A gear rack that moves a machine's gantry is screwed to an aluminium side beam, and this part gives its screws something to hold inside the beam's groove. Measured from the face on which the rack lies, the groove is 8.2 mm wide through lips 3.5 mm thick, then 20 mm wide to a depth of 6.3 mm, and narrows at 45° to 10.2 mm at 11.2 mm. It is open at the beam's ends. The rack has 14 holes for M5 screws at 125 mm pitch, with head seats 14.5 mm outside that face. The pinion pushes along the rack with up to 1.9 kN in either direction. Eighty are needed each year.

Fourteen loose nuts would each have to be found under its hole. A single strip slides in from the beam's end and brings all threads at the right pitch, so I saw it from bright flat bar in S235 and tap it in a jig.

The section is 13 x 6 mm. It bears 2.4 mm under each lip. At its back, 9.5 mm below the rack's face, the groove is still 13.6 mm wide, so the strip has 0.3 mm each side and can't turn with the screw.

Six millimetres gives M5 7.5 turns of thread. A 25 mm screw uses 18 mm to reach the strip and passes right through it, with 1 mm to spare.

The holes span 1625 mm. With 15 mm beyond each end hole the strip is 1655 mm long. Oil is enough against rust inside the groove.

The model, in build123d:

```python
"""Rack strip, along x. Its face under the groove's lips is z = 0, 3.5 mm inside the face on which the rack lies."""

import math
from build123d import *

STRIP_W, STRIP_T = 13, 6  # tapped steel strip in a groove
MODULE = 1.5
TOOTH = math.pi * MODULE
RACK_STEP = 125
Y_RACK_TEETH = 375
X, Y, Z = Vector(1, 0, 0), Vector(0, 1, 0), Vector(0, 0, 1)
CUT = Mode.SUBTRACT


def at(origin, x=X, z=Z):
    return Location(Plane(origin, x_dir=x, z_dir=z))


def facing(points, out=Z):
    """A place at each point, with its z along out."""
    return [at(p, Y if abs(out.X) > 0.9 else X, out) for p in points]


def row(step, count):
    return [step * (k - (count - 1) / 2) for k in range(count)]


def rack_holes(teeth):
    return row(RACK_STEP, int((teeth * TOOTH - 30) // RACK_STEP) + 1)


def block(x0, x1, y0, y1, z0, z1, mode=Mode.ADD):
    with Locations((min(x0, x1), min(y0, y1), min(z0, z1))):
        Box(abs(x1 - x0), abs(y1 - y0), abs(z1 - z0), align=Align.MIN, mode=mode)


def drill(d, depth, points=((0, 0, 0),), out=Z):
    """Holes into a face that looks along out."""
    with Locations(*facing(points, out)):
        Cylinder(d / 2, depth, align=(Align.CENTER, Align.CENTER, Align.MAX), mode=CUT)


holes = rack_holes(Y_RACK_TEETH)

with BuildPart() as strip:
    block(holes[0] - 15, holes[-1] + 15, -STRIP_W / 2, STRIP_W / 2, -STRIP_T, 0)
    drill(5, STRIP_T, [(x, 0, 0) for x in holes])

result = strip.part
```
